- This pin joins a toy's foot to one of the two bars of its leg. The bar rocks on it 8° each way.
- Datum: middle of the foot.
- The foot's two plastic cheeks are 1.3 mm thick, with outer faces 14.2 mm from the datum and holes of 2.46 mm.
- Between them lies the bar's hub, 12.35 mm to each side. Its bore is 2.64 mm at the middle and widens to 2.9 mm at the ends.
- The pin goes in from the outer side, must stay in for the toy's life, and must not turn in the foot.
- Worst load: about 125 N across the pin, when a child pushes the foot at floor level.
- 800,000 a year.

With access from one side only, a headed pin that is pressed home is the simplest fastening. It needs no clip or second operation in assembly. It is cut from C10C wire and headed in one blow.

The shank is 2.5 mm, a press of 0.04 mm in the cheeks and a running fit in the hub. A head of 4 × 0.8 mm stops on the outer cheek. A short knurl under the head bites into that cheek, so the bar turns on the pin and not the pin in the foot. The far end is bevelled and finishes 0.3 mm past the other cheek.

Each cheek carries 62 N on 2.5 × 1.3 mm, or 19 MPa. If the hub bears only at its middle, the pin sees 125 × 27/4/1.53 = 550 MPa. It sags about 0.13 mm by then, and the hub's ends begin to help. The hardest push may leave a slight bend.

The model, in build123d:

```python
"""Ankle pin. The knurl under its head, from z = 12.9 to 13.9, bites into the foot's outer cheek; it is drawn plain."""

import math
from build123d import *

ARC = "on an arc"
pin_d = 2.5
rod_point = 0.3
pin_head = (4, 0.8)
cheek_half = 14.2


def spot(axes, *values):
    """The point whose coordinates are given in the order of axes, such as "zxy"."""
    return Vector(*(values[axes.index(a)] for a in "xyz"))


def outline(points, axes, level, grow=0.0):
    """A closed wire through points (u, v) at a level, moved out by grow. A point marked ARC lies on an arc between corners, and one with any other mark on a smooth curve; the others are corners."""
    flat = [complex(*p[:2]) for p in points]
    turn = math.copysign(1, sum((a.conjugate() * b).imag for a, b in zip(flat, flat[1:] + flat[:1])))
    spots = []
    for a, b, c in zip(flat[-1:] + flat, flat, flat[1:] + flat[:1]):
        one, two = (-1j * turn * d / abs(d) for d in (b - a, c - b))
        b += grow * (one + two) / max(1 + (one.conjugate() * two).real, 0.3)
        spots.append(spot(axes, b.real, b.imag, level))
    corners = [k for k, p in enumerate(points) if len(p) == 2]
    if not corners:
        return Wire([Edge.make_spline(spots, periodic=True)])
    runs = [((spots * 2)[a : b + 1], (points * 2)[a + 1][-1]) for a, b in zip(corners, corners[1:] + [corners[0] + len(spots)])]
    return Wire([Edge.make_line(*run) if len(run) == 2 else Edge.make_three_point_arc(*run) if kind == ARC else Edge.make_spline(run) for run, kind in runs])


def revolved(points):
    """A closed profile of points (radius, height) turned about z, as a feature of the piece that is being built."""
    add(Solid.revolve(Face(outline(points, "xzy", 0)), 360, Axis.Z))


def pointed(d, z):
    """The end of a rod's profile, from the axis outward."""
    return [(0, z), (d / 2 - rod_point, z), (d / 2, z - math.copysign(rod_point, z))]


pin_top = cheek_half + pin_head[1]
ankle_pin_profile = [*pointed(pin_d, -cheek_half - rod_point), (pin_d / 2, cheek_half), (pin_head[0] / 2, cheek_half), (pin_head[0] / 2, pin_top - rod_point), (pin_head[0] / 2 - rod_point, pin_top), (0, pin_top)]

with BuildPart() as pin:
    revolved(ankle_pin_profile)

result = pin.part
```
